Customers bolt their own servo to the end of our short module, and this piece receives it. Datum: the module's underside and centreline.

The servo has a 60 mm square face, a 50 mm pilot, four M4 screws on a 70 mm circle and a 14 mm shaft, 30 mm long. Its axis must lie 46 mm up, in line with the screw. Peak torque is 1.91 N m.

The piece closes the end of a base 88 mm wide with walls 44 mm high. That end has M3 threads at ±40, 5 and 37 mm up, and two 5 mm pins at ±24, 6 mm up, standing out 8 mm. Inside the base the coupling's hub grips the shaft from 7 to 18 mm behind the end face, and needs all of that length. The pins shouldn't show from outside. 300 a year.

Thickness comes first. The 30 mm shaft must reach 18 mm into the base, so the plate can be 12 mm at most. The blind pin holes need 9 mm of depth plus run-out and drill point, about 10.5 in all, so it can't be much less. I mill it from 6061-T6 plate to 12 mm, on both faces.

The outline is 88 mm wide and 78 high, which backs the whole motor face: that ends 76 mm up. The 50 H7 pilot bore goes right through, and the four M4 are tapped through. Two 5.03 mm holes in the back slip over the base's pins and put the bore on the screw's axis, so the M3 screws only clamp.

Those screws lie 4 mm from the edge. A round 6 mm counterbore would leave a sliver of wall only 1 mm thick, so the head seats are slots 6.5 mm wide and 3.5 deep, open to the side.

The part in build123d (millimetres):

```python
"""Y motor plate."""

import math
from build123d import *

FRONT = (0, -1, 0)
BACK = (0, 1, 0)
RIGHT = (1, 0, 0)
LEFT = (-1, 0, 0)
SIDES = (1, -1)
HANGING = (Align.CENTER, Align.CENTER, Align.MAX)
CLEARANCE = {3: 3.4, 4: 4.5, 5: 5.5, 6: 6.6}
DRILL_POINT = 140
LEAD_IN = 0.5
REAM_STOCK, REAM_RUN_OUT = 0.2, 0.6
DOWEL_D = 5
DOWEL_HOLE = 9
DOWEL_SLIP = 5.03
DIE_RADIUS, FOOT_BEVEL = 0.4, 1
FLOAT = 0.2  # the second rail, its blocks and the far support of X stand clear of their shoulders
COVER_T = 2.5
MOTOR_PLATE_T, PILOT_D, MOTOR_PCD, MOTOR_THREAD = 12, 50, 70, 4
HOUSING_Y = 65
HOUSING_L = 30
BUMPER_SINK = 5
ADAPTER_T = 12


class Long:
    """Sizes of the long module, X."""

    name = "X"
    length, width, wall_top, axis_z, cover_top = 940, 120, 54, 36, 72
    wall, wall_bevel, slot_z, flute_z = 3, 3, 8, 37
    groove_z, groove_depth = (19.5, 21.5), 1
    floor, trough, ledge_top = 10, 26, 22.5
    voids = [(29, 33, 3.5, 13), (45, 52, 3.5, 13)]  # x0, x1, z0, z1
    cover_half, cover_flat, eave_z, knee_r = 49.5, 35.5, 65.5, 10
    cover_y, cover_l = 0, length
    rib_xs, rib_w, rib_z, rib_play = (16, 26), 3, 63, 1  # ribs under the cover, which pass through the end plate
    rib_cut_half, rib_cut_r = 34.5, 7.5  # they are milled off over the motor plate
    end_plate_t, neck_r, plate_bevel = 12, 3.5, 1.5
    ports = [(39, 8), (54, 18.5)]
    plate_screw, end_screw, plate_dowel = (4, 16), (4, 14), (20, 5)
    plate_sink = end_sink = 4.5
    cover_screws_y = (MOTOR_PLATE_T / 2, length - end_plate_t / 2)

    # Size 15 rails with low blocks
    rail_x, seat_z, rail_y, rail_l, rail_pitch, rail_holes = 38, 19, 107, 800, 60, 14
    rail_w, rail_h, rail_waist, rail_screw, rail_bore, rail_sink = 15, 12.5, 11, (4, 16), 7.5, 5.3
    shoulder_side = 1  # outboard of the rail
    block_w, block_h, block_gap, block_l, block_steel, seal_t = 34, 24, 4.5, 57, 40, 2
    block_square, block_depth, block_screw, block_screw_in, block_end = 26, 6, (4, 12), 5, 29
    oil_d, oil_z, oil_depth, nipple_l, nipple_af = 4, 18.5, 8, 6, 6  # an M4 nipple in each block's outer end, for a needle laid into the side slot

    carriage_y, carriage_l, carriage_top, cover_gap = 357, 135, 78, 1.2
    window_half, window_eave = 51, 66.2  # the cover passes through the carriage
    keel_half, keel_z, shoulder_h, deck_z = 20, 17, 3.5, 61
    flag_z, flag_sides = 60, (RIGHT, LEFT)

    # Supports; the far one is set in line between the walls of its pocket and bears against the end plate
    support_y, foot_top, pillar_half, pillar_top = 908, 26, 33, 62
    support_l, support_screw_y = length - end_plate_t - support_y, 5
    pocket_z, pocket_half, foot_screw, foot_screw_x = 16, 45, (4, 50), 38
    foot_half = pocket_half - FLOAT
    housing_half, housing_top = 44, pillar_top
    foot_screw_finish = "black steel"  # class 12.9
    far_screw, far_screw_x = (5, 20), foot_screw_x
    post, far_bumper, far_bumper_y = (31, 54), (22, 51), BUMPER_SINK


class Cross:
    """Sizes of the short module, Y."""

    name = "Y"
    length, width, wall_top, axis_z, cover_top = 353, 88, 44, 46, 71
    overhang = 163  # from its motor face to the middle of the long module
    wall, wall_bevel, slot_z, flute_z = 4, 1, 17.5, 26
    floor, trough, rib_top, pad_x, gutter_z, inside_x = 6, 10, 14, 29, 11, 36.5
    recess_z = (23, 33.5)  # the wall is thin between its T-slot and its upper screw
    cover_half, cover_flat, eave_z, lip_z, knee_r = 31, 28, 68, 63, DIE_RADIUS
    end_plate_t, neck_r, plate_bevel, motor_plate_top = 6, 4, 2, 78
    cover_play = 0.5  # to each plate
    cover_y, cover_l = MOTOR_PLATE_T + cover_play, length - MOTOR_PLATE_T - end_plate_t - 2 * cover_play
    ports = [(40, 5), (40, 37)]
    plate_screw, plate_sink, notch_w = (3, 16), 3.5, 6.5
    end_screw, end_sink = (3, 12), 0
    plate_dowel = (24, 6)

    # Miniature size 12 rails with long blocks
    rail_x, seat_z, rail_y, rail_l, rail_pitch, rail_holes = 19, 12, 104, 225, 25, 9
    rail_w, rail_h, rail_waist, rail_screw, rail_bore, rail_sink = 12, 8, 10, (3, 10), 6, 4.5
    shoulder_side = -1  # inboard of the rail
    block_w, block_h, block_gap, block_l, block_steel, seal_t = 27, 13, 3, 45.4, 32.4, 1.5
    block_square, block_depth, block_screw, block_screw_in, block_end = 20, 3.5, (3, 8), 3, 22.7
    oil_d, oil_z, oil_depth = 2, 10.5, 6  # an oil hole in each block's outer end, for a needle laid into the side slot

    carriage_y, carriage_l, carriage_top, cover_gap = 218, 92, 73, 1.5
    wing_z, wing_bevel = 46, (2, 4)
    hump_half, shoulder_h = 25.5, 2
    tool_x, tool_span, tool_thread, tool_depth = 38, 74, 5, 10
    flag_z, flag_sides = 65, (RIGHT,)

    support_y, foot_half, foot_top, pillar_half, pillar_top = 330, 35, 50, 18, cover_top - COVER_T
    support_l = 15
    support_screw_y = support_l / 2
    pocket_z, pocket_half, foot_screw, foot_screw_x = seat_z, 20, (4, 40), 22.5
    housing_half, housing_top = foot_half, foot_top
    foot_screw_finish = "stainless steel"
    far_screw, far_screw_x, far_dowel_x = (5, 40), 24, 16  # two dowels take the thrust of the far stop
    post, far_bumper, far_bumper_y = (28.5, 31.5), (18, 35), 0
    cover_screws_y = (HOUSING_Y + HOUSING_L / 2, support_y + support_l / 2)


ADAPTER_AT = Pos(0, Long.carriage_y + Long.carriage_l / 2, Long.carriage_top)
Long.place = Location()
Cross.place = ADAPTER_AT * Pos(-Cross.overhang, 0, ADAPTER_T) * Rot(0, 0, -90)


def point_length(d):
    return d / 2 / math.tan(math.radians(DRILL_POINT / 2))


def pairs(spots, y):
    """Holes in an end face, left and right of the middle."""
    return [(side * x, y, z) for x, z in spots for side in SIDES]


def square(m, size, y):
    """Four holes in an end face, about the screw's axis."""
    return pairs([(size / 2, m.axis_z + side * size / 2) for side in SIDES], y)


def motor_holes(m):
    return square(m, MOTOR_PCD / math.sqrt(2), 0)


def notches():
    """Middles of the slots that seat the screw heads in the short module's motor plate."""
    return pairs([(x + Cross.notch_w / 2, z) for x, z in Cross.ports], 0)


def facing(points, way):
    return [Plane(origin=point, z_dir=way).location for point in points]


def plain_holes(points, way, d, depth, lead_in=0.0, drill_point=False):
    with Locations(*facing(points, way)):
        Cylinder(d / 2, depth, align=HANGING, mode=Mode.SUBTRACT)
        if lead_in:
            Cone(d / 2, d / 2 + lead_in, lead_in, align=HANGING, mode=Mode.SUBTRACT)
        if drill_point:
            with Locations((0, 0, -depth)):
                Cone(0, d / 2, point_length(d), align=HANGING, mode=Mode.SUBTRACT)


def dowel_holes(points, way, d):
    plain_holes(points, way, DOWEL_D - REAM_STOCK, DOWEL_HOLE + REAM_RUN_OUT, drill_point=True)
    plain_holes(points, way, d, DOWEL_HOLE, LEAD_IN)


def symmetric(half, radius=0.0):
    """An outline from the corners of its right half, from the bottom up. A third number is that corner's own radius."""
    corners = [(*corner, radius)[:3] for corner in half]
    corners += [(-x, z, r) for x, z, r in reversed(corners)]
    with BuildSketch() as outline:
        Polygon(*[corner[:2] for corner in corners], align=None)
        for r in sorted({corner[2] for corner in corners} - {0}):
            spots = [Vector(x, z) for x, z, own in corners if own == r]
            fillet([v for v in outline.vertices() if any((Vector(v) - spot).length < 1e-4 for spot in spots)], r)
    return outline.sketch


def foot(m, stock=0):
    return [(m.width / 2 - FOOT_BEVEL - stock, -stock), (m.width / 2, FOOT_BEVEL)]


def y_motor_plate_outline():
    x, top, bevel = Cross.width / 2, Cross.motor_plate_top, Cross.plate_bevel
    return symmetric([*foot(Cross), (x, top - bevel), (x - bevel, top)])


def motor_face(m):
    plain_holes([(0, 0, m.axis_z)], FRONT, PILOT_D, MOTOR_PLATE_T, LEAD_IN)
    plain_holes(motor_holes(m), FRONT, MOTOR_THREAD, MOTOR_PLATE_T, LEAD_IN)  # tapped through
    dowel_holes(pairs([m.plate_dowel], MOTOR_PLATE_T), BACK, DOWEL_SLIP)  # blind


m = Cross
with BuildPart() as plate:
    extrude(Plane.XZ * y_motor_plate_outline(), MOTOR_PLATE_T, dir=BACK)
    motor_face(m)
    plain_holes(pairs(m.ports, 0), FRONT, CLEARANCE[m.plate_screw[0]], MOTOR_PLATE_T)
    with BuildSketch(Plane.XZ):  # seats of the screw heads, open to the side
        with Locations(*[(x, z) for x, _, z in notches()]):
            SlotCenterToCenter(m.notch_w, m.notch_w)
    extrude(amount=-m.plate_sink, mode=Mode.SUBTRACT)

result = plate.part
```
